The dust bin of a robot vacuum is lifted straight up out of its well, so its top door needs a handle that disappears when the robot's lid is shut.

- Two lugs on the door have blind eyes that open outward. The lugs' outer faces are 67.4 mm apart and the eyes' bottoms 57.6 mm.
- Each eye is 2.8 mm wide and 2.1 mm high; its centre is 1.1 mm above the door.
- The closed lid leaves 3.3 mm above the door.
- A finger hollow in the door, 32 mm wide, lies 26 to 44 mm ahead of the eyes.
- The handle swings up by hand and must fit without tools or further parts.
- The full bin weighs about 0.35 kg; allow 10 N for a jerk.
- It is touched daily with dusty hands. 200,000 are needed a year.

Only 3.3 mm is free under the lid, so the handle is a wire bail, 1.6 mm thick, that folds flat. Spring-hard stainless wire does not rust in the hand and can be sprung into the eyes.

The legs stand 76 mm apart, outside the lugs, and are 28 mm long. Folded forward, the crossbar lies over the finger hollow, where a fingertip gets under it. The ends turn inward to 58 mm apart, so they sit 4.7 mm deep in the eyes with 0.2 mm left at the bottom.

To fit it, each end is pulled out by those 4.7 mm. That takes about 8 N on the 28 mm leg, or 540 MPa in the wire, and it springs back fully. A jerk of 10 N in the middle of the crossbar gives at most 10 × 76/4 = 190 N·mm, or 470 MPa.

All four bends have a 4 mm centreline radius and lie in one plane, so a wire bender makes the piece in one pass with one tool.

The part in CadQuery (millimetres):

```python
"""Bin handle. A wire bail, sprung into blind eyes on the door; it folds flat under the lid."""

import cadquery as cq

BAIL_D = 1.6
BAIL_SPAN = 76
BAIL_LEG = 28
BAIL_END = 9
BAIL_BEND = 4
BAIL_TIP = BAIL_SPAN / 2 - BAIL_END

x, end = BAIL_SPAN / 2, BAIL_TIP
path = (
    cq.Workplane("XY")
    .moveTo(-end, 0)
    .lineTo(-x + BAIL_BEND, 0)
    .tangentArcPoint((-x, -BAIL_BEND), relative=False)
    .lineTo(-x, -BAIL_LEG + BAIL_BEND)
    .tangentArcPoint((-x + BAIL_BEND, -BAIL_LEG), relative=False)
    .lineTo(x - BAIL_BEND, -BAIL_LEG)
    .tangentArcPoint((x, -BAIL_LEG + BAIL_BEND), relative=False)
    .lineTo(x, -BAIL_BEND)
    .tangentArcPoint((x - BAIL_BEND, 0), relative=False)
    .lineTo(end, 0)
)
bail = cq.Workplane("YZ", origin=(-end, 0, 0)).circle(BAIL_D / 2).sweep(path)

result = bail
```
